This part carries a refrigerator's fan and forms the duct that leads its air down the cold rear wall.

Measure from the centre line, the floor and the rear wall. The cold area is 410 mm wide, from 480 to 1,580 mm high. Air leaves at the bottom, and thaw water runs to a drip strip whose top is at 440 mm.

Four 9 mm posts end 20 mm off the wall and take 4.2 mm screws: at 0/1,099, 90/837 and ±150/1,660 mm. The fan is centred at 0/1,660, with a 116 mm bore, a 42 mm hub and rubber mounts with 4.2 mm necks on a 105 mm square.

The four upper shelves stop against the front face, 22 mm off the wall. Other posts leave 212 mm free to each side. The ceiling is at 1,755 mm. Expect frost and wiping with ethanol. 3,000 a year.

The duct needs a cover closed at the top and sides and open below: a shallow pan, thermoformed from 2 mm HIPS in a hollow tool, which fixes the front face where the shelves stop.

The pan is 411 mm wide and covers the cold area. Its sides and top turn back to 0.2 mm from the wall, so little air escapes before it has passed the cold surface. The lower edge is trimmed open at 458 mm, which leaves 18 mm above the drip strip for air and water.

Resting on the posts, the sheet leaves a duct of 405 x 20 = 8,100 mm². The fan's open ring has 0.785 x (116² - 42²) = 9,200 mm², so the duct narrows the flow only slightly.

Sides with 5 degrees of draft and 5 mm edge radii help it leave the tool. Three recesses, 1.5 mm deep, take about 330 mm² from the duct's lower part. All holes are routed after forming.

CAD program (CadQuery, mm):

```python
"""Air guide."""

import cadquery as cq

WIDTH = 597
HALF = WIDTH / 2
BACK_Y = 530
GUIDE_W, GUIDE_Y, GUIDE_T, GUIDE_Z, GUIDE_TRIM = 412, 508, 2, (458, 1734), 6
FAN_Z = 1660
FAN_P = 105
FAN_BORE = 116
GUIDE_SCREWS = [(0, 1099), (90, 837), (-150, FAN_Z), (150, FAN_Z)]


def span(xs, ys, zs):
    """The box between two x, two y and two z."""
    size = [abs(b - a) for a, b in (xs, ys, zs)]
    return cq.Workplane(origin=(min(xs), min(ys), min(zs))).box(*size, centered=False)


def block(w, d, h, at, r, draft):
    """A drafted block that stands on at and narrows away from it; a negative h hangs down."""
    return (
        cq.Workplane(cq.Plane(at, (1, 0, 0), (0, 0, h)))
        .placeSketch(cq.Sketch().rect(w, d).vertices().fillet(r))
        .extrude(abs(h), taper=draft)
    )


def guide_form(t):
    """The air guide's outside, less t; it runs on past the trimmed edges."""
    deep, low = BACK_Y - GUIDE_Y - t, GUIDE_Z[0] - 30
    form = (
        block(GUIDE_W - 2 * t, GUIDE_Z[1] - low - 2 * t, deep + GUIDE_TRIM, (0, (GUIDE_Z[1] + low) / 2, -GUIDE_TRIM), 12 - t, 5)
        .faces(">Z")
        .edges()
        .fillet(5 - t)
    )
    for x, w in ((-162, 68), (0, 104), (162, 68)):
        form = form.cut(block(w, 285, -1.5, (x, 610, deep), 10, 78))
    return form


guide = (
    guide_form(0)
    .cut(guide_form(GUIDE_T))
    .intersect(span((-HALF, HALF), GUIDE_Z, (0.2, 30)))
    .faces(">Z")
    .workplane(origin=(0, 0, 0))
    .pushPoints(GUIDE_SCREWS)
    .hole(5)
    .center(0, FAN_Z)
    .hole(FAN_BORE)
    .rarray(FAN_P, FAN_P, 2, 2)
    .hole(4.5)
)

result = guide
```
